We need ballast for the tail of a driverless forklift: six pieces per truck, three stacked on each side of the drive motor, 900 a year. Together the six should weigh at least 270 kg.

Measure from the rear face of the frame's cross wall and from the truck's centre plane. Each stack fills 300 mm of height. The drive unit, 320 mm wide about the centre plane, must pass between the stacks when it is lowered in. Outside, the cover leaves room to 435 mm from the centre plane. Its rear corner allows a straight line from 210 mm behind the wall, 435 out, to 315 behind, 250 out. Behind each stack stands an ear of a separate tail weight: it begins 302 mm behind the wall, reaches 225 mm out from the centre plane and rises 50 mm from the stack's foot. Two M20 tie rods run up through each stack, at 70 mm behind the wall and 370 out, and at 210 behind and 250 out. Indoor use, no load but its own weight and travel shocks.

The job is mass in a fixed space, so plain S235 plate does it, flame-cut to outline with no pattern to pay for. Three layers in 300 mm make each slab 100 mm thick.

The inner edge stands 168 mm from the centre plane, 8 mm clear of the passing drive unit. The front edge is 2 mm off the wall, the outer edge 432 mm out and the rear edge 300 mm behind the wall, 2 mm off the tail weight's ear. The outer rear corner is cut obliquely and rounded at 150 mm to stay inside the cover. That leaves about 64,100 mm² of face: x 100 mm x 7.85 g/cm³ = 50 kg each, 302 kg for six. It needs a hoist.

The two rod holes are 22 mm, which lets three flame-cut slabs line up on M20 rods. Nothing distinguishes top from bottom, so the same slab turned over serves the other side.

CAD program (FreeCAD, mm):

```python
"""Upper counterweight, as it lies on the left.

x points forward, and the cross wall's rear face is at x = -790. y = 0 is the truck's centre plane, z = 0 the middle of the slab's thickness.
"""

import math

import FreeCAD as App
import Part
from FreeCAD import Vector

CLEARANCE = {3: 3.4, 4: 4.5, 5: 5.5, 6: 6.6, 8: 9, 10: 11, 12: 13.5, 16: 17.5, 20: 22}  # ISO 273 medium
PLATE = 20
MID_WALL_X = -780
SLAB_T = 100
SLAB_INNER = 168
UPPER_SLAB = (-1090, 432)
SLAB_RODS = ((-860, 370), (-1000, 250))


def holes(body, places, d, depth):
    """Plain holes down from each place."""
    return body.cut([Part.makeCylinder(d / 2, depth, p, Vector(0, 0, -1)) for p in places])


def shape(*points):
    """A flat outline through corners (u, v, radius)."""
    corners = [Vector(u, v, 0) for u, v, radius in points]
    arcs = []
    for i, corner in enumerate(corners):
        radius = points[i][2]
        back = (corners[i - 1] - corner).normalize()
        ahead = (corners[(i + 1) % len(corners)] - corner).normalize()
        middle = (back + ahead).normalize()
        half_angle = back.getAngle(ahead) / 2
        length = radius / math.tan(half_angle)
        arcs.append((
            corner + back * length,
            corner + middle * (radius / math.sin(half_angle) - radius),
            corner + ahead * length,
        ))
    edges = []
    for i, arc in enumerate(arcs):
        edges.append(Part.LineSegment(arcs[i - 1][2], arc[0]).toShape())
        edges.append(Part.Arc(*arc).toShape())
    return Part.Face(Part.Wire(edges))


def slab(rear, half):
    front = MID_WALL_X - PLATE / 2 - 2
    outline = shape((front, SLAB_INNER, 10), (front, half, 10), (rear + 100, half, 150), (rear, SLAB_INNER + 25, 30), (rear, SLAB_INNER, 10))
    part = outline.translated(Vector(0, 0, -SLAB_T / 2)).extrude(Vector(0, 0, SLAB_T))
    return holes(part, [Vector(x, y, SLAB_T / 2) for x, y in SLAB_RODS], CLEARANCE[20], SLAB_T)


result = slab(*UPPER_SLAB)
Part.show(result)
```
